- Main member of a robot's forearm, between elbow and wrist. Datum: its wrist end, z = 0.
- A wrist plug enters 57 mm; its four M5 threads, a quarter turn apart, lie at z = 45. An elbow plug enters 40 mm from z = 244, with the same threads at z = 224. Two threads of each set are on top and below. Both plugs are turned to suit, but the wrist's needs at least 42 mm outside.
- Clamps and saddles outside are bored to 50 mm.
- Left side: a 14 mm cable bush at z = 184; M3 screws of a box at z = 136 and 167.
- Right side: a 12 mm cable way at z = 184; M3 screws at 171.5 and 196.5.
- Loads: 51 Nm of upright bending at the elbow screws, 12 Nm of twist.
- Wires run inside. Rain. 100 a year.

Drawn 6061 tube of 50 mm outside fits the clamps as it comes. It is sawn to 244 mm and drilled in a jig; nothing is turned.

A 3 mm wall leaves a 44 mm bore, enough for the wrist's plug. It also gives the M3 screws six turns of thread, so the box and the saddle need no nuts inside, where no hand could reach.

Bending is highest at the elbow's screws. With the top and bottom 5.5 mm holes taken off, the section has about 4,180 mm³: 51,000 / 4,180 = 12 MPa. The two large cable holes, 14.5 and 12 mm, are in the left and right sides. The arm bends up and down, so they lie where the wall carries least.

The part in build123d (millimetres):

```python
"""Forearm tube. z runs back from the wrist, and y to the robot's left."""

from build123d import *

CLEAR = {2: 2.4, 3: 3.4, 4: 4.5, 5: 5.5, 6: 6.6, 8: 9}
BLOCK_T = 20
ROOT_X = -112
WRIST_X = -376
FORE_D = 50
FORE_WALL = 3
ROOT_SCREW = 20
FORE_L = ROOT_X - BLOCK_T - WRIST_X
JUNCTION_X = -213
JUNCTION_WAY = 21
JUNCTION_WAY_D = 14.5
JUNCTION_SCREWS = (-27, 4)
SADDLE_SCREWS = (-12.5, 12.5)
GLAND_WAY_D = 12
WRIST_PIN_Z = -45
X, Y, Z = Vector(1, 0, 0), Vector(0, 1, 0), Vector(0, 0, 1)
STANDING = (Align.CENTER, Align.CENTER, Align.MIN)


def facing(point, out, across=None):
    """A place at the point, with its z along out and its x along across."""
    return Plane(origin=point, x_dir=across, z_dir=out).location


def drill(points, way, d, depth, lead=0):
    """Holes in the piece that is being built, with a lead-in chamfer if asked."""
    with Locations([facing(point, way) for point in points]):
        Cylinder(d / 2, depth, align=STANDING, mode=Mode.SUBTRACT)
        if lead:
            Cone(d / 2 + lead, d / 2, lead, align=STANDING, mode=Mode.SUBTRACT)


box_z = JUNCTION_X - WRIST_X
with BuildPart() as tube:
    Cylinder(FORE_D / 2, FORE_L, align=STANDING)
    drill([(0, 0, 0)], Z, FORE_D - 2 * FORE_WALL, FORE_L)
    for way in (X, Y, -X, -Y):
        drill([(0, 0, -WRIST_PIN_Z), (0, 0, FORE_L - ROOT_SCREW)], way, CLEAR[5], FORE_D)
    drill([(0, 0, box_z + JUNCTION_WAY)], Y, JUNCTION_WAY_D, FORE_D)
    drill([(0, 0, box_z + JUNCTION_WAY)], -Y, GLAND_WAY_D, FORE_D)
    drill([(0, 0, box_z + JUNCTION_WAY + u) for u in SADDLE_SCREWS], -Y, 3, FORE_D)  # M3
    drill([(0, 0, box_z + u) for u in JUNCTION_SCREWS], Y, 3, FORE_D)  # M3

result = tube.part
```
